- Upright front wall of the welded base under a press cell. Two a year, indoors.
- Datum: middle of the wall's lower edge.
- It is welded between two level flanges, 420 apart and 2,020 long. Cross walls meet its back at 330 and 961 either side.
- At each end a tube 140 wide and 60 high runs front to back. Its inner side is 965 from the middle, its underside 295 up. The wall must be welded to it.
- Load: half of 1,550 kg, over 2,090 between legs if the middle foot hangs free.
- Fitters need a hand inside, behind a cover centred 363 up with M6 screws at ±80 and ±41.
- A nameplate centred 205 up has M4 screws at ±105 and ±70.
- Two 6 mm leads pass at 620 either side, below a light field 400 up.

The load is light for a wall this deep. 7.6 kN spread over 2,090 mm bends it with about 2.0 kN m, and even through the hand hole the web alone sees about 14 MPa. So 8 mm S235 is chosen for welding and for threads: it gives an M6 screw eight turns, and no nuts are needed behind.

Laser cutting makes the outline, the hand hole and the lead holes in one go; the eight threaded holes are drilled and tapped. The plate is 2,000 x 420. A notch 35 deep and 62 high at each end lets it reach around the tube, so it can be welded above, below and at the side. A rolled tube may be 0.6 mm oversize and wouldn't go into a notch of 60, so there is 1 mm of play above and below, which the welds bridge. The base's rear wall takes the same tubes, and its designer is asked for the same 62 mm notch.

The hand hole is 135 x 70 with 15 mm corners and stays inside the cover's screws. The lead holes are 16 mm, which leaves room for a grommet. At 380 up, their top edge is 12 mm under the middle of the light field. The cut edges are drawn square, but they are brushed by hand before the coat, above all around the hand hole. The plate is painted with the finished base.

CAD program (CadQuery, mm):

```python
"""Front web, drawn lying on its back: x across and y up from the middle of its lower edge, its front face on z = 8.

The heights in the constants are from the floor; the lower edge is 185 above it.
"""

import cadquery as cq

BASE_L = 2000
WEB_T = 8
BEAM_LOW, BEAM_TOP = 170, 620
FLANGE_T = 15
WEB_LOW, WEB_H = BEAM_LOW + FLANGE_T, BEAM_TOP - BEAM_LOW - 2 * FLANGE_T
SILL_X = 965
SILL_H = 60
SILL_LOW = 480
SILL_PLAY = 1  # above and below the tube, which may be rolled 0.6 oversize
LEAD_HOLE = (620, 565, 16)  # x, z and diameter, for the light curtain's leads, which stay under its flat field
COVER_Z = 548
COVER_SCREWS = [(x, z) for x in (-80, 80) for z in (-41, 41)]
HAND_HOLE = (135, 70)
BADGE_Z = 390
BADGE_SCREWS = [(x, z) for x in (-105, 105) for z in (-70, 70)]


def long_web():
    """Outline of the wall, x across and y up from its lower edge, notched for the tubes at its ends."""
    low, high = SILL_LOW - SILL_PLAY, SILL_LOW + SILL_H + SILL_PLAY
    half = [(BASE_L / 2, WEB_LOW), (BASE_L / 2, low), (SILL_X, low), (SILL_X, high), (BASE_L / 2, high), (BASE_L / 2, WEB_LOW + WEB_H)]
    points = [(x, z - WEB_LOW) for x, z in half] + [(-x, z - WEB_LOW) for x, z in half[::-1]]
    return cq.Workplane("XY").polyline(points).close()


hand_hole = (
    cq.Workplane("XY", origin=(0, COVER_Z - WEB_LOW, 0))
    .rect(*HAND_HOLE)
    .extrude(WEB_T)
    .edges("|Z")
    .fillet(15)
)

web = (
    long_web()
    .extrude(WEB_T)
    .cut(hand_hole)
    .pushPoints([(side * LEAD_HOLE[0], LEAD_HOLE[1] - WEB_LOW) for side in (-1, 1)])
    .circle(LEAD_HOLE[2] / 2)
    .cutThruAll()
    .pushPoints([(x, COVER_Z - WEB_LOW + z) for x, z in COVER_SCREWS])
    .circle(6 / 2)
    .cutThruAll()
    .pushPoints([(x, BADGE_Z - WEB_LOW + z) for x, z in BADGE_SCREWS])
    .circle(4 / 2)
    .cutThruAll()
)

result = web
```
